The chassis of a small folding quadcopter, 200,000 a year for dry use, carries two beams on 1.5 mm steel pins along y at x ±16.5, z 17.5 (mm from the middle at ground level, y to the tail); each beam's two lugs measure 7.4 over their outer faces, swing 85° down, bear cams of radius 2.15 to 2.5, and must stay open or folded unaided, with their arms' tops stopped at z 16.9 when open, and the beam's haunch, 5.4 outboard of the pin, stopped when folded. A 17 x 32 x 6 cell enters from the tail to y -9.4, its underside near z 11, and leaves without tools; a circuit board lies above at z 17.6 and a camera case below at z 10, both with screw points at (±7, -11.5); the case holds a Wi-Fi board, its top at z 6, whose plug comes down through the chassis floor at (6.5, -15.5); and the upper shell, whose canopy covers the hinges, meets the chassis at z 13 with screw bosses at (±8, -20.3) and (±10.35, 8.9). A player may push up with 10 N under a rotor, 11 outboard of a pin and 30.5 ahead of or behind its middle.

One piece has to be hinge, spring, battery catch and floor, so I mould it in ABS, which is stiff and springs back. It opens along z, and four slides core the pin holes. Walls are 1.05.

Each hinge has two cheeks 1.2 thick, 7.6 apart at their feet. A bar between them stops the lugs' arms: 10 x 11 / 2.5 = 44 N. The bar is relieved by 0.1 in the middle, so the load enters close to the cheeks. They don't share it evenly: the push lies 30.5 from the hinge's middle, and 10 x 30.5 / 8.8 = 35 N more lifts the near cheek while as much presses the far one down. With half of the 10 N, the near cheek carries 40 N, nearly all at the bar. Where its ledge ends, 4.5 from there, it is 1.2 x 7: 6 x 40 x 4.5 / (1.2 x 7²) = 18 N/mm², against about 40 for ABS, so it holds. Bores of 1.45 grip the pins.

A tab in each flank, cut free by slots, carries two noses that press on the cams. It thickens toward a sill, which twists and shares the bending.

The cell's catch is a floor tongue 10.4 wide and 13.2 long with a 1.0 barb. When the cell presses the barb down, 10.3 from the root, the tongue strains about 1.5 x 1.05 x 1.0 / 10.3² = 1.5%. Notches at the tail's corners bare the cell's sides for finger and thumb.

The part in FreeCAD (millimetres):

```python
"""Lower body."""

import math
import FreeCAD as App
import Part
from FreeCAD import Vector

SIDES = (1, -1)
DRAFT = 1.0
WALL = 1.05  # ABS shells; the least that fills
INSIDE_R = 0.25
PLAY = 0.1  # between mouldings, on each side
HINGE_X, HINGE_Z = 16.5, 17.5
FOLD = 85  # there the left and right feet almost meet
PILOT = 1.15
CLEAR = 1.55
WELL = 3.0
BOSS = 3.3
BELLY, SEAM = 10.0, 13.0
FLOOR = BELLY + WALL
NOSE, TAIL = -24.0, 22.0
NOSE_CORNER, WAIST, TAIL_CORNER = (11.1, -22.0), (12.0, 4.0), (11.6, 20.8)
CORNER_R = 1.4
DECK_Z = 21.85
CANOPY_Y = (-26, -19, -12, -6, 0, 6, 12, 18, 24)
CANOPY_ROWS = (  # x, then the canopy's height at each of CANOPY_Y
    (0, (21.7, 23.7, 24.8, 25.3, 25.5, 25.2, 24.4, 23.1, 21.4)),
    (4.4, (21.5, 23.4, 24.5, 25.0, 25.2, 24.9, 24.2, 22.8, 21.1)),
    (8.8, (20.2, 22.0, 23.1, 23.7, 23.9, 23.6, 22.7, 21.3, 19.4)),
    (13.2, (16.0, 18.0, 20.0, 21.3, 22.1, 21.3, 20.0, 18.0, 16.0)),
    (17.6, (15.0, 17.0, 19.0, 20.4, 21.1, 20.4, 19.0, 17.0, 15.0)),
    (22, (14.5, 16.3, 18.4, 19.8, 20.3, 19.8, 18.4, 16.3, 14.5)))
ROOF = 1.15  # the canopy's wall, measured upright
WING_HALF = 5.5
WING_ROOT = 6.9
NOSE_SCREW, TAIL_SCREW = (8.0, -20.3), (10.35, 8.9)
SHELL_SCREW_SEAT = 11.2
POST = (7.0, -11.5)  # the posts that carry both boards
CHEEK_BORE = 1.45
LEAD_IN = 0.3
CHEEK_IN, CHEEK_OUT, CHEEK_TIP, CHEEK_R = 3.8, 5.0, 19.8, 2.2
HAUNCH_AT = 5.4
LEDGE_TIP = 14.5
LEDGE_Z = HINGE_Z - (HAUNCH_AT + (HINGE_X - LEDGE_TIP) * math.cos(math.radians(FOLD))) / math.sin(math.radians(FOLD))
FLANK_IN, FLANK_OUT = 10.85, 11.95
TAB_HALF, TAB_ROOT, TAB_WALL, TAB_TOP, SILL_TOP = 2.8, 10.0, 1.4, 16.6, 11.8  # the detent's tapered spring, and the sill on which it stands
PAWL_R, PAWL_PRELOAD = 0.35, 0.3  # drawn so far into the cam; the lug's play takes 0.05 of it
LUG_IN = 1.3
CAM_R = 2.15
STOP_X, STOP_Z = 18.25, 16.9  # bridge between the cheeks that stops the open beam
CELL_L = 32.0
CELL_T = 6.0
CELL_FRONT = -9.4
CELL_REAR = CELL_FRONT + CELL_L
BAY_HALF, BAY_FRONT, BAY_TOP, BAY_LEAD_IN = 8.8, -9.75, 17.6, 0.6  # takes a pack up to 32.35 long and swollen to 6.55
BUFFER, BUFFER_FITTED = (8.0, 4.0, 1.5), 1.0  # foam ahead of the cell
CATCH_HALF, CATCH_ROOT, CATCH_BARB, CATCH_END, PADDLE_HALF, PADDLE_Z = 5.2, 11.8, 1.0, 25.0, 3.5, 6.5
GRIP_AT, GRIP_R = (12.3, 22.3), 5.0  # finger notches at the tail's corners
BOARD_T, FLIGHT_Z, WIFI_Z = 0.8, BAY_TOP, 5.2
FLIGHT_HALF, FLIGHT_REAR_HALF, FLIGHT_Y = 9.7, 10.3, (-18.2, 19.9)
REST_Y = 15.8
LINK_AT = (6.5, -15.5)
LINK_WAY, AIR_WAY, AIR_WAY_Y = (6.0, 2.6), (8.4, 8.0), -15.8  # through the floor and the camera housing: for the Wi-Fi board's plug, and to let the case breathe into the nose, clear of the cell


def lean(height, degrees=DRAFT):
    return abs(height) * math.tan(math.radians(degrees))


def block(x, y, z):
    """A box between two values on each axis."""
    return Part.makeBox(*(abs(b - a) for a, b in (x, y, z)), Vector(min(x), min(y), min(z)))


def post(x, y, z0, z1, d, draft=0.65):
    """A round boss or cored hole, d across at z0, that narrows toward z1."""
    at, way, height = Vector(x, y, z0), Vector(0, 0, 1 if z1 > z0 else -1), abs(z1 - z0)
    if draft:
        return Part.makeCone(d / 2, d / 2 - lean(height, draft), height, at, way)
    return Part.makeCylinder(d / 2, height, at, way)


def rod(x, z, y0, y1, d):
    """A cylinder along y."""
    return Part.makeCylinder(d / 2, abs(y1 - y0), Vector(x, y0, z), Vector(0, 1 if y1 > y0 else -1, 0))


def prism(points, way):
    """A polygon, drawn out along a vector."""
    return Part.Face(Part.makePolygon([*points, points[0]])).extrude(way)


def prism_y(points, y0, y1):
    """A polygon of (x, z), drawn out along y."""
    return prism([Vector(x, y0, z) for x, z in points], Vector(0, y1 - y0, 0))


def prism_x(points, x0, x1):
    """A polygon of (y, z), drawn out along x."""
    return prism([Vector(x0, y, z) for y, z in points], Vector(x1 - x0, 0, 0))


def arched(arc, points, way):
    """An arc through three points, closed by straight lines through the other points, and drawn out along a vector."""
    lines = Part.makePolygon([arc[2], *points, arc[0]]).Edges
    return Part.Face(Part.Wire([Part.Arc(*arc).toShape(), *lines])).extrude(way)


def slot(x, y, run, half, z0, z1):
    """A slot with a round end about (x, y), that runs out along a vector."""
    at, ahead = Vector(x, y, z0), Vector(run).normalize() * half
    across = Vector(-ahead.y, ahead.x, 0)
    return arched((at + across, at - ahead, at - across), (at - across + run, at + across + run), Vector(0, 0, z1 - z0))


def rib(x, y, z0, z1, draft=0.6):
    """A wall or rib with these limits at z0, that narrows toward z1."""
    (x0, x1), (y0, y1) = sorted(x), sorted(y)

    def ring(z, d):
        return Part.makePolygon([Vector(x0 + d, y0 + d, z), Vector(x1 - d, y0 + d, z), Vector(x1 - d, y1 - d, z), Vector(x0 + d, y1 - d, z), Vector(x0 + d, y0 + d, z)])

    return Part.makeLoft([ring(z0, 0), ring(z1, lean(z1 - z0, draft))], True, True)


def round_corner(a, b, corner, r):
    """Start, middle and end of the fillet inside the corner where two circles cross."""
    across = b.Center - a.Center
    apart = across.Length
    across.normalize()
    along = ((a.Radius - r) ** 2 - (b.Radius - r) ** 2 + apart ** 2) / (2 * apart)
    foot = a.Center + across * along
    aside = Vector(-across.y, across.x, 0) * math.sqrt((a.Radius - r) ** 2 - along ** 2)
    centre = min((foot + aside, foot - aside), key=lambda p: p.distanceToPoint(corner))
    to_a, to_b = (centre - a.Center).normalize(), (centre - b.Center).normalize()
    return centre + to_a * r, centre + (to_a + to_b).normalize() * r, centre + to_b * r


def body_plan(z, inset=0.0):
    """The body's outline at height z."""
    front = Vector(NOSE_CORNER[0] - inset, NOSE_CORNER[1] + 0.85 * inset, z)
    rear = Vector(TAIL_CORNER[0] - inset, TAIL_CORNER[1] - 0.85 * inset, z)
    waist = Vector(WAIST[0] - inset, WAIST[1], z)
    nose, tail = Vector(0, NOSE + inset, z), Vector(0, TAIL - inset, z)
    other = lambda p: Vector(-p.x, p.y, p.z)
    r = max(CORNER_R - inset, 0.6)
    flank = Part.Circle(front, waist, rear)
    n1, n2, n3 = round_corner(Part.Circle(other(front), nose, front), flank, front, r)
    t1, t2, t3 = round_corner(flank, Part.Circle(rear, tail, other(rear)), rear, r)
    arcs = (
        (other(n1), nose, n1),
        (n1, n2, n3),
        (n3, waist, t1),
        (t1, t2, t3),
        (t3, tail, other(t3)),
        (other(t3), other(t2), other(t1)),
        (other(t1), other(waist), other(n3)),
        (other(n3), other(n2), other(n1)))
    return Part.Wire([Part.Arc(*points).toShape() for points in arcs])


def dome(drop=0.0):
    """All that lies under the canopy's sweep, or so far below it."""
    rows = [(-x, heights) for x, heights in CANOPY_ROWS[:0:-1]] + list(CANOPY_ROWS)
    sections = []
    for x, heights in rows:
        arch = [Vector(x, y, z - drop) for y, z in zip(CANOPY_Y, heights)]
        feet = [Vector(x, p.y, BELLY) for p in (arch[-1], arch[0])]
        curve = Part.BSplineCurve()
        curve.interpolate(Points=arch, Parameters=[float(y) for y in CANOPY_Y])
        sections.append(Part.Wire([curve.toShape(), *Part.makePolygon([arch[-1], *feet, arch[0]]).Edges]))
    return Part.makeLoft(sections, True, False, False, 8)


def tray(wall=0.0):
    """The lower body from the belly to the seam; with a wall, the room inside it."""
    shape = Part.makeLoft([body_plan(BELLY + wall, wall + lean(SEAM - BELLY - wall, 2)), body_plan(SEAM, wall)], True, True)
    if wall:
        shape = shape.makeFillet(INSIDE_R, [e for e in shape.Edges if e.CenterOfMass.z < BELLY + wall + 0.01])
    return shape


def cheek_blank(side, end):
    """The drafted wall from which a hinge cheek is cut."""
    return rib((side * (BAY_HALF + 1), side * (CHEEK_TIP + 0.05)), (end * CHEEK_IN, end * CHEEK_OUT), SEAM, DECK_Z)


def finger_notches(bottom, top):
    """At the tail's corners, where finger and thumb take the cell by its sides."""
    return [post(s * GRIP_AT[0], GRIP_AT[1], bottom, top, 2 * GRIP_R, DRAFT) for s in SIDES]


def pawl(side, end):
    """The detent's nose, on a gusset at the top of the springy tab in the flank. Its throat clears the cam's crest."""
    x, foot = HINGE_X - CAM_R - PAWL_R + PAWL_PRELOAD, TAB_TOP - 1.8
    at = lambda u, z: Vector(side * u, end * LUG_IN, z)
    centre, heel, toe = at(x, HINGE_Z), at(x - 1.1, HINGE_Z - 0.6), at(x + 0.3 * PAWL_R, HINGE_Z - 0.9 * PAWL_R)
    along = (toe - heel).normalize()
    near = heel + along * (centre - heel).dot(along)
    start = near - along * math.sqrt(PAWL_R ** 2 - near.distanceToPoint(centre) ** 2)  # where the throat meets the round nose
    return arched(
        (start, at(x + PAWL_R, HINGE_Z), at(x, HINGE_Z + PAWL_R)),
        (at(FLANK_IN + 0.1, HINGE_Z + PAWL_R), at(FLANK_IN + 0.1, foot), at(FLANK_OUT - 0.1, foot), heel),
        Vector(0, end * (TAB_HALF - 0.1 - LUG_IN), 0))


def tab_root(side):
    """The detent's spring grows thicker toward its sill, which ties it to both cheeks."""
    inner = FLANK_OUT - TAB_WALL
    spring = ((TAB_ROOT - 0.1, FLOOR), (FLANK_OUT - 0.4, FLOOR), (FLANK_OUT - 0.4, TAB_TOP - 1), (FLANK_IN + 0.08, TAB_TOP - 1), (inner, SILL_TOP + 0.6), (inner - 0.2, SILL_TOP + 0.2), (TAB_ROOT - 0.1, SILL_TOP))
    sill = ((BAY_HALF - 1.2, FLOOR), (TAB_ROOT, FLOOR), (TAB_ROOT, SILL_TOP), (BAY_HALF, SILL_TOP), (BAY_HALF - 0.5, FLOOR + 0.3))
    return [prism_y([(side * x, z) for x, z in section], -half, half) for section, half in ((spring, TAB_HALF - 0.06), (sill, WING_ROOT - PLAY))]


def stop_bar(side):
    """The open beam's stop. It is relieved in the middle, so that the lugs' arms bear close to the cheeks."""
    x = (side * STOP_X, side * (CHEEK_TIP - 0.05))
    return block(x, (-CHEEK_IN - 0.3, CHEEK_IN + 0.3), (STOP_Z, DECK_Z)).cut(block(x, (-TAB_HALF, TAB_HALF), (STOP_Z, STOP_Z + PLAY)))


def pin_hole(side, end):
    """Through one cheek; the pin comes from the tail, where the hole has a lead-in."""
    hole = rod(side * HINGE_X, HINGE_Z, end * (CHEEK_IN - 0.1), end * WING_HALF, CHEEK_BORE)
    mouth = Part.makeCone(CHEEK_BORE / 2, CHEEK_BORE / 2 + LEAD_IN, LEAD_IN, Vector(side * HINGE_X, CHEEK_OUT - LEAD_IN, HINGE_Z), Vector(0, 1, 0))
    return hole.fuse(mouth) if end > 0 else hole


def cell_catch():
    """Behind the tail: the tongue's end with its barb and lead-in, and the paddle under it that a thumb pushes to free the cell."""
    barb = [(TAIL - 1.5, BELLY), (CATCH_END, BELLY), (CATCH_END, FLOOR - 0.2), (CELL_REAR + 0.4, FLOOR + CATCH_BARB), (CELL_REAR, FLOOR + CATCH_BARB), (CELL_REAR, FLOOR), (TAIL - 1.5, FLOOR)]
    return prism_x(barb, -CATCH_HALF, CATCH_HALF).fuse(rib((-PADDLE_HALF, PADDLE_HALF), (CATCH_END - WALL - 0.1, CATCH_END), BELLY, PADDLE_Z))


def cheek_corner(side):
    """What the round corner takes off a hinge cheek."""
    x, bend = CHEEK_TIP - CHEEK_R, CHEEK_R * math.sqrt(0.5)
    at = lambda u, z: Vector(side * u, -WING_HALF, z)
    return arched(
        (at(x, SEAM), at(x + bend, SEAM + CHEEK_R - bend), at(CHEEK_TIP, SEAM + CHEEK_R)),
        (at(CHEEK_TIP + 1, SEAM + CHEEK_R), at(CHEEK_TIP + 1, SEAM)),
        Vector(0, 2 * WING_HALF, 0))


def tray_openings():
    """The cell's way in at the tail, and the slots that free the two detent tabs."""
    return [block((-BAY_HALF - 0.3, BAY_HALF + 0.3), (FLIGHT_Y[1] - 1, TAIL + 1), (FLOOR, SEAM + 1)),
            *(block((s * TAB_ROOT, s * (WAIST[0] + 0.3)), (e * TAB_HALF, e * CHEEK_IN), (BELLY, SEAM + 1)) for s in SIDES for e in SIDES)]


def screw_wells(side):
    """Room for the heads of the shell's screws; the one at the tail is open to the flank."""
    x, y = TAIL_SCREW
    return [post(side * NOSE_SCREW[0], NOSE_SCREW[1], BELLY, SHELL_SCREW_SEAT, WELL, 0),
            slot(side * x, y, Vector(side * (WAIST[0] + 1 - x), 0, 0), WELL / 2, BELLY, SHELL_SCREW_SEAT)]


def rounded_way(x, y, size, r):
    """An opening through the floor, with round corners."""
    way = block((x - size[0] / 2, x + size[0] / 2), (y - size[1] / 2, y + size[1] / 2), (BELLY, FLOOR))
    return way.makeFillet(r, [e for e in way.Edges if e.BoundBox.ZLength > WALL / 2])


def case_ways():
    """The opening from the camera case into the nose."""
    return [rounded_way(0, AIR_WAY_Y, AIR_WAY, 1), *(rounded_way(s * LINK_AT[0], LINK_AT[1], LINK_WAY, 0.5) for s in SIDES)]


under_wing, recess = dome(ROOF + PLAY), CELL_FRONT - BUFFER_FITTED
body = tray().cut(tray(WALL))
body = body.cut(tray_openings())
body = body.cut(finger_notches(SEAM + 1, BELLY - 1))

solids = []
for s in SIDES:
    cheeks = []
    for e in SIDES:  # hinge cheek, with the flank beside it, the ledge under it and the cell's guide behind it
        flank = rib((s * (FLANK_IN - 0.3), s * (FLANK_OUT - 0.12)), (e * (CHEEK_OUT - 0.5), e * (WING_ROOT - PLAY)), SEAM, DECK_Z)
        cheeks += [cheek_blank(s, e).cut(cheek_corner(s)), flank]
        solids.append(block((s * (FLANK_OUT - 0.3), s * LEDGE_TIP), (e * CHEEK_IN, e * CHEEK_OUT), (LEDGE_Z, SEAM)))
        solids.append(block((s * (BAY_HALF + 0.5), s * (FLANK_IN + 0.3)), (e * CHEEK_IN, e * (CHEEK_OUT + 0.1)), (FLOOR, SEAM)))
        solids.append(block((s * (FLANK_IN - 0.3), s * (FLANK_IN + 0.3)), (e * CHEEK_IN, e * (WING_ROOT - PLAY)), (FLOOR, SEAM)))
        solids.append(rib((s * BAY_HALF, s * (FLIGHT_HALF + 0.6)), (e * (CHEEK_IN + 0.02), e * (CHEEK_OUT + 0.1)), FLOOR, FLIGHT_Z))
        solids.append(pawl(s, e))
    solids.append(stop_bar(s).fuse(cheeks).removeSplitter().common(under_wing))
    solids.append(rib((s * FLANK_IN, s * (FLANK_OUT + 0.05)), (-TAB_HALF, TAB_HALF), SEAM, TAB_TOP))
    solids += tab_root(s)
    lead_in = prism([Vector(s * (BAY_HALF - 0.1), REST_Y - 0.2, FLOOR), Vector(s * (BAY_HALF + BAY_LEAD_IN + 0.1), REST_Y + 0.8, FLOOR), Vector(s * (BAY_HALF - 0.1), REST_Y + 0.8, FLOOR)], Vector(0, -0.1, BAY_TOP - BELLY))
    solids.append(rib((s * BAY_HALF, s * (FLIGHT_REAR_HALF + 0.1)), (REST_Y - 0.7, REST_Y + 0.7), FLOOR, FLIGHT_Z).cut(lead_in))
    solids.append(block((s * (FLIGHT_REAR_HALF - 0.1), s * (TAIL_CORNER[0] - 0.4)), (REST_Y - 0.55, REST_Y + 0.55), (FLOOR, SEAM)))
    solids += [post(s * POST[0], POST[1], FLOOR, FLIGHT_Z, BOSS + 0.1), post(s * POST[0], POST[1], BELLY, WIFI_Z + BOARD_T, BOSS + 0.1)]
    solids.append(post(s * NOSE_SCREW[0], NOSE_SCREW[1], FLOOR, SEAM, WELL + 2 * WALL, 0))
    pad = [(s * x, z) for x, z in ((BAY_HALF - 0.8, FLOOR), (WAIST[0] - 0.5, FLOOR), (WAIST[0] - 0.5, SEAM), (BAY_HALF, SEAM), (BAY_HALF, FLOOR + 0.8))]
    solids.append(prism_y(pad, TAIL_SCREW[1] - WELL / 2 - WALL, TAIL_SCREW[1] + WELL / 2 + WALL))  # round the tail screw's head
    for y in (-14.0, 12.0):  # lips that place the upper shell
        x = (NOSE_CORNER[0] + 0.4 if y < 0 else WAIST[0] - 0.1) - WALL - 0.1
        solids += [block((s * (x - WALL), s * x), (y - 1.2, y + 1.2), (FLOOR, SEAM + 0.8)), block((s * x, s * (x + 0.5)), (y - 1.2, y + 1.2), (FLOOR, SEAM))]
for s in SIDES:  # flat faces that take the cell in a crash, and between them the recess for its buffer
    solids.append(rib((s * (BUFFER[0] / 2 + 0.2), s * BAY_HALF), (BAY_FRONT - WALL - 0.05, BAY_FRONT), FLOOR, FLOOR + 0.8 * CELL_T))
solids.append(rib((-POST[0] + 1, POST[0] - 1), (recess - WALL - 0.05, recess + 0.02), FLOOR, FLOOR + 0.8 * CELL_T - PLAY))
solids.append(cell_catch())
for solid in solids:
    body = body.fuse(solid)
body = body.removeSplitter()

# slots that free the cell's catch
body = body.cut([slot(s * (CATCH_HALF + 0.5), CATCH_ROOT + 0.5, Vector(0, 2 * (TAIL - CATCH_ROOT) - 1, 0), 0.5, BELLY, FLOOR) for s in SIDES])
body = body.cut(case_ways())
for s in SIDES:
    body = body.cut([pin_hole(s, e) for e in SIDES])
    body = body.cut([post(s * POST[0], POST[1], WIFI_Z + BOARD_T, BELLY + 0.1, PILOT), post(s * POST[0], POST[1], FLIGHT_Z, FLOOR + 0.5, PILOT)])
    body = body.cut([post(s * x, y, BELLY, SEAM, CLEAR, 0) for x, y in (NOSE_SCREW, TAIL_SCREW)])
    body = body.cut(screw_wells(s))

result = body.removeSplitter()
Part.show(result)
```
